This holder carries a potted hydrophone block under a pool vehicle, facing forward with nothing of your part in front of it. Datum: the starboard keel bar's underside and outer face, and the forward face of the stern frame plate. The bar is 16 mm square, with M5 threads in its outer face, 8 mm up, at 27 and 43 mm ahead of the plate.

The block is 56 mm wide, 66 mm high and 24 mm deep, and weighs 150 g. Its middle belongs 62 mm below the bar and 8 mm outboard of the outer face, its front 35 mm ahead of the plate. On its back are two M3 threads, 8 mm deep and 15 mm either side of the middle, and a 4.5 mm cable in the centre. It sees 5 g on landing. No air may stay trapped. One a year.

One piece has to join a side-facing screw face to a forward-facing pocket, so I print it in PA12; milling would take several set-ups.

The body is 66 x 34 x 100 mm and ends 1 mm short of the frame plate. Its pocket has 0.3 mm of play round the block, walls of 4.7 mm at the sides and below, and an open front. The 10 mm back wall has two 3.4 mm holes for M3x16 screws, which reach 6 mm into the block, and an 8 mm hole for the cable.

A 10 mm thick lug rises beside the bar and takes two M5 screws 16 mm apart. It runs 15 mm ahead of the body to reach the forward thread. At 5 g the block pulls with only 7 N.

Above the pocket the body is hollow, under a 9 mm roof. This saves powder, and the hollow is open to the front and rear so that it floods and air leaves by the higher end. Its roof is level, so with a closed front air would stay inside with the nose up: about 5 ml at 10 degrees. A single vent hole in the roof would still leave some in a corner when the vehicle also rolls. The side walls of the hollow, 4 mm thick and 34 mm deep, carry the block's 7 N with ease.

CAD program (FreeCAD, mm):

```python
"""Hydrophone pod. Hangs under the starboard keel bar, open toward the bow.

Origin: level with the bar's underside, at the block's middle (8 mm outboard of the bar's outer face)
and its front (35 mm ahead of the frame plate). x points inboard, y aft and z up.
KEEL_X, POD_X, POD_Y and POD_BOLTS are places on the whole vehicle, where the plate's forward face is at y = 305.
"""

import FreeCAD as App
import Part
from FreeCAD import Vector

CLEAR = {3: 3.4, 4: 4.5, 5: 5.5, 6: 6.6}
KEEL_X = 78
KEEL = 16
POD_X, POD_Y, POD_SIZE, POD_BOLTS, POD_LUG = -94, 270, (66, 34, 100), (262, 278), 10
POD_ROOF, PRINT_GAP = 9, 0.3
ARRAY_SIZE = (56, 24, 66)
ARRAY_Z = -62
ARRAY_BOLT = 15


def block(x, y, z):
    """A box between the given limits."""
    return Part.makeBox(x[1] - x[0], y[1] - y[0], z[1] - z[0], Vector(x[0], y[0], z[0]))


POD_LUG_X = -KEEL_X - KEEL / 2 - POD_X

(w, d, h), (aw, ad, ah) = POD_SIZE, ARRAY_SIZE
pod = block((-w / 2, w / 2), (0, d), (-h, 0))
pod = pod.makeFillet(3, [e for e in pod.Edges if e.BoundBox.YLength > d / 2])
lug = block((POD_LUG_X - POD_LUG, POD_LUG_X), (POD_BOLTS[0] - POD_Y - 7, d), (0, KEEL))
pod = pod.fuse(lug).removeSplitter()

cuts = [
    block((-aw / 2 - PRINT_GAP, aw / 2 + PRINT_GAP), (0, ad), (ARRAY_Z - ah / 2 - PRINT_GAP, ARRAY_Z + ah / 2 + PRINT_GAP)),
    block((4 - w / 2, w / 2 - 4), (0, d), (ARRAY_Z + ah / 2 + 4, -POD_ROOF)),  # flooded hollow, open at both ends to let air out
]
for y in POD_BOLTS:
    cuts.append(Part.makeCylinder(CLEAR[5] / 2, POD_LUG, Vector(POD_LUG_X - POD_LUG, y - POD_Y, KEEL / 2), Vector(1, 0, 0)))
for x, diameter in ((0, 8), (-ARRAY_BOLT, CLEAR[3]), (ARRAY_BOLT, CLEAR[3])):
    cuts.append(Part.makeCylinder(diameter / 2, d - ad, Vector(x, ad, ARRAY_Z), Vector(0, 1, 0)))

result = pod.cut(cuts).removeSplitter()
Part.show(result)
```
